This part joins two drives in the hip of a 26 kg walking robot: the one that twists the leg, about an axis whose top leans back 45° as the robot stands, and the one that swings it. Down and below are meant along that leaning axis. The datum is the centre of the first drive's flange, which looks down: six M4 on a 40 mm circle, with a pilot of 28 mm, 2 mm high. The second axis crosses at right angles 115 mm below. Its flange faces inward, 5 mm inward of the first axis: six M5 on a 50 mm circle, pilot 38 mm, also 2 mm high. Both flanges carry a 3 mm dowel. The thigh's plate turns 1 mm outside this second flange face. At their peaks the drives put in 53 N m about the first axis and 59 N m about the second, and a third drive above bends the part sideways with 53 N m. A 4.5 mm cable is clipped to its flank with an M3 screw, 22 mm below the datum. We build 60 a year, half of them for the mirrored leg.

The flanges stand at right angles, so the part is an L: a 7 mm top plate and a long upright, milled from one 7075 billet so that no joint lies between the axes.

A flat upright would be weak sideways. I make it a channel, 50 mm wide, with 5 mm ribs that stand 9 mm above its 8 mm plate. Between the flanges the plate is pocketed to a 2.5 mm web. There the sideways 53 N m gives about 80 MPa, or about 100 where the clip's threads pierce the ribs, and the 59 N m in the plate's own plane about 15.

Twist is the hard case, since a channel is an open section: 53,000 N mm × 5 / 1,625 mm⁴ = 163 MPa of shear at peak. 7075 bears that; 6061 would just yield.

The lower end widens to 64 mm round the 50 mm bolt circle. Left and right differ only by a half turn about the first axis, so I give the part dowel holes and clip threads for both and make one kind.

The model, in CadQuery:

```python
"""Hip bracket. A channel from the yaw flange down to the pitch flange; drawn along the yaw axis.

The origin lies on that axis, 14 above the brief's datum: the yaw flange's face is z = -14. +y is inward, on the left leg.
"""

import math
import cadquery as cq


def polar(radius, angle):
    return radius * math.cos(math.radians(angle)), radius * math.sin(math.radians(angle))


HIP_Y = 80
LEG_Y = 101
HIP_RISE = 129  # pitch centre to the roll axis, along the yaw axis
CLEAR = {4: 4.5, 5: 5.5}
HEAD = {4: 7, 5: 8.5}
GRIP = 3  # metal under a sunk screw head; every thread in metal gets threadlocker


class Size:
    """A joint module. Its axis is z, the housing's face is z = 0, the output looks up, and the cables leave toward +x."""

    def __init__(self, m, output, pilot, plate, out):
        self.m = m  # screws of both bolt circles
        self.output = output  # the flange's bolt circle and count
        self.pilot = pilot
        self.plate = plate  # thickness of the plate that carries it
        self.out = out  # height of the flange's face


MEDIUM = Size(4, (40, 6), 28, 7, 9)
LARGE = Size(5, (50, 6), 38, 8, 9)
PILOT_HEIGHT, DOWEL = 2, (3, 6)
YAW_FACE = -5
HIP_CLIP = (-25, 17, -36)
THIGH_FACE = 17
BRACKET_RIB = (5, 9)
WEB = 2.5

top, face, (thick, high) = YAW_FACE - MEDIUM.out, THIGH_FACE + HIP_Y - LEG_Y, BRACKET_RIB
front, back = face + LARGE.out, face + LARGE.out + LARGE.plate


def shape(less, end, y0, y1):
    """The leg's outline, drawn in by so much, between two depths."""
    waist, hip = 25 - less, 32 - less
    return (
        cq.Workplane("XZ", origin=(0, y0, 0))
        .moveTo(waist, end)
        .lineTo(waist, 50 - HIP_RISE)
        .lineTo(hip, 20 - HIP_RISE)
        .lineTo(hip, -HIP_RISE)
        .threePointArc((0, -HIP_RISE - hip), (-hip, -HIP_RISE))
        .lineTo(-hip, 20 - HIP_RISE)
        .lineTo(-waist, 50 - HIP_RISE)
        .lineTo(-waist, end)
        .close()
        .extrude(y0 - y1)
        .edges("|Y")
        .edges(cq.selectors.BoxSelector((-40, -50, 19 - HIP_RISE), (40, 50, 51 - HIP_RISE)))
        .fillet(40)
    )


channel = shape(thick, top - MEDIUM.plate, back, back + high).edges("|Y").edges(">Z").fillet(4.5)
rib_end = (
    cq.Workplane("XY")
    .box(80, high, 40, centered=(True, False, False))
    .translate((0, back, -HIP_RISE - 6 - 40))
)
pocket = (
    cq.Workplane("XY")
    .box(2 * (25 - thick), back - front - WEB, top - 20 - (36 - HIP_RISE), centered=(True, False, False))
    .edges("|Y")
    .fillet(9)
    .translate((0, front + WEB, 36 - HIP_RISE))
)
flange = (
    cq.Workplane("XY", origin=(0, 0, top - MEDIUM.plate))
    .polyline([(17, -25), (25, -14), (25, 25), (-25, 25), (-25, -14), (-17, -25)])
    .close()
    .extrude(MEDIUM.plate)
    .edges("|Z and (not >Y)")
    .fillet(4)
    .edges("|Z and >Y")
    .fillet(2)
)
bracket = shape(0, top, front, back + high).cut(channel).cut(rib_end).cut(pocket).union(flange)

# yaw flange: pilot bore, screw holes and dowel holes
x, y = polar(MEDIUM.output[0] / 2, 180 / MEDIUM.output[1])
bracket = (
    bracket.copyWorkplane(cq.Workplane("XY", origin=(0, 0, top)))
    .circle(MEDIUM.pilot / 2)
    .cutBlind(-(PILOT_HEIGHT + 2))
    .polarArray(MEDIUM.output[0] / 2, 0, 360, MEDIUM.output[1])
    .circle(CLEAR[MEDIUM.m] / 2)
    .cutBlind(-MEDIUM.plate)
    .pushPoints([(-x, y), (-x, -y), (x, -y)])
    .circle((DOWEL[0] + 0.1) / 2)
    .cutBlind(-(PILOT_HEIGHT + 2))
)

# pitch flange: the screw heads are sunk from the back
x, z = polar(LARGE.output[0] / 2, 90 - 180 / LARGE.output[1])
bracket = (
    bracket.copyWorkplane(cq.Workplane("XZ", origin=(0, front, -HIP_RISE)))
    .circle(LARGE.pilot / 2)
    .cutBlind(-LARGE.plate)
    .polarArray(LARGE.output[0] / 2, 90, 360, LARGE.output[1])
    .circle(CLEAR[LARGE.m] / 2)
    .cutBlind(-LARGE.plate)
    .pushPoints([(x, z), (-x, z)])
    .circle((DOWEL[0] + 0.1) / 2)
    .cutBlind(-LARGE.plate)
    .copyWorkplane(cq.Workplane("XZ", origin=(0, back, -HIP_RISE)))
    .polarArray(LARGE.output[0] / 2, 90, 360, LARGE.output[1])
    .circle((HEAD[LARGE.m] + 1) / 2)
    .cutBlind(LARGE.plate - GRIP)
)

# cable clip holes through both ribs
bracket = (
    bracket.copyWorkplane(cq.Workplane("YZ", origin=HIP_CLIP))
    .circle(3 / 2)
    .cutBlind(50)
)

result = bracket
```
